Inside a motorised latch, a travelling nut turns the motor's rotation into 4 mm of bolt travel.

- Lead screw: M4 x 0.7, on the nut's axis.
- The bolt surrounds the nut with a window 9.6 mm wide and 12.8 mm long. Its side walls must keep the nut from turning. The nut pulls on one end wall.
- Across the other direction there are 10.2 mm between two fixed faces, with the screw midway.
- A compression spring, 7.8 mm outside and 6.4 mm inside, fills the 9.3 mm between the nut and the window's other end. It must stay centred, clear of the screw. The bolt can move 4 mm toward the nut and shorten this space to 5.3 mm.
- Spring force: up to 12 N.
- Greased, indoors, to 50 °C. It should run quietly and not wear the screw.
- 12,000 a year.

Acetal slides well on a steel screw and carries 12 N without trouble, so the nut is a small moulding. Its hole is drilled and tapped afterwards; this avoids an unscrewing mould.

The body is 9.2 mm square, which leaves 0.2 mm to each side wall of the window. That is enough to slide and too little to turn. It also clears the fixed faces by 0.5 mm. At 3.5 mm long it leaves the spring its 9.3 mm.

A 6.2 mm spigot fits inside the spring and keeps the coils off the thread. It is 4.5 mm long, so 0.8 mm remains when the bolt is pushed fully back. The thread runs through body and spigot, 8 mm in all, so the short body still guides well on the screw. A 0.3 mm chamfer helps the spring on.

The model, in CadQuery:

```python
"""Slider."""

import math

import cadquery as cq

DRAFT = 0.6
TAP_D = 4
WINDOW_W = 9.6
SLIDER_W, SLIDER_L, SPIGOT_D, SPIGOT_L = WINDOW_W - 0.4, 3.5, 6.2, 4.5
CHAMFER = 0.3

plan = cq.Sketch().rect(SLIDER_W, SLIDER_W).vertices().fillet(0.4)

# "YX" faces down, so the block narrows towards its underside
block = cq.Workplane("YX").placeSketch(plan).extrude(SLIDER_L, taper=DRAFT)

# Half section of the drafted spigot, with its chamfered tip
slope = math.tan(math.radians(DRAFT))
spigot = (
    cq.Workplane("XZ")
    .polyline([
        (0, 0),
        (SPIGOT_D / 2, 0),
        (SPIGOT_D / 2 - (SPIGOT_L - CHAMFER) * slope, SPIGOT_L - CHAMFER),
        (SPIGOT_D / 2 - SPIGOT_L * slope - CHAMFER, SPIGOT_L),
        (0, SPIGOT_L),
    ])
    .close()
    .revolve(360, (0, 0, 0), (0, 1, 0))
)

bore = (
    cq.Workplane("XY", origin=(0, 0, -SLIDER_L))
    .circle(TAP_D / 2)
    .extrude(SLIDER_L + SPIGOT_L)
)

result = block.union(spigot).cut(bore)
```
